- Joins a pedal's latching footswitch to its wiring, so that the switch can be wired and tested on the bench.
- Datum: the switch's axis, seen from above; x right, y away from the player.
- The switch case is 18 (x) by 17 mm, with a flat underside. Nine lugs stand out 3.5 mm: three by three, 5.3 mm apart in x and 4.8 mm in y, each 2 x 0.7 mm with the long side in x.
- Eight 24 AWG wires arrive from below. Input tip and sleeve, the send to the circuit and ground come on the right; output tip and sleeve, the return and the lamp on the left.
- Loops of wire hang beside the switch, from x = ±17 outward.
- The foot's load stays in the switch; the board carries only its wires.
- 5,000 a year.

With no load beyond its wires, the board can hang on the nine soldered lugs alone. It is 1.6 mm FR4 and lies flat on the case, so 1.9 mm of each lug comes through for soldering.

Flat lugs call for plated slots. At 2.6 x 1.2 mm, their round ends meet the lugs' square corners first. That leaves a centred lug 0.37 mm of total play in x or 0.34 mm in y, enough for nine lugs to enter together.

The wire holes are 1 mm, in two columns 13 mm either side of the axis and 4 mm apart. The case ends at 9 mm, so wire ends that poke through cannot strike it. Each column faces the side its wires come from.

This gives an outline of 31 x 20 mm with R2 corners. Its edges, at 15.5 mm, stay inside the hanging wire loops.

The part in CadQuery (millimetres):

```python
"""Switch board."""

import cadquery as cq

POLE_PITCH, THROW_PITCH, LUG_SLOT = 5.3, 4.8, (2.6, 1.2)
LUGS = [(i * POLE_PITCH, j * THROW_PITCH) for i in (-1, 0, 1) for j in (1, 0, -1)]
BOARD_T = 1.6
BOARD_R = 2
WIRE_HOLE = 1
SMALL_W = 31
SMALL_L = 20
PAD_X = 13
SMALL_PADS = {"in tip": (PAD_X, 6), "in sleeve": (PAD_X, 2), "send": (PAD_X, -2), "ground": (PAD_X, -6),
              "out tip": (-PAD_X, 6), "out sleeve": (-PAD_X, 2), "return": (-PAD_X, -2), "lamp": (-PAD_X, -6)}


def turned_over(points):
    """Places on a board, whose x runs against the pedal's."""
    return [(-x, y) for x, y in points]


board = (
    cq.Workplane("XY")
    .box(SMALL_W, SMALL_L, BOARD_T, centered=(True, True, False))
    .edges("|Z").fillet(BOARD_R)
    .faces(">Z").workplane(origin=(0, 0, 0))
    .pushPoints(turned_over(LUGS))
    .slot2D(*LUG_SLOT)
    .cutThruAll()
    .faces(">Z").workplane(origin=(0, 0, 0))
    .pushPoints(turned_over(SMALL_PADS.values()))
    .hole(WIRE_HOLE)
)

result = board
```
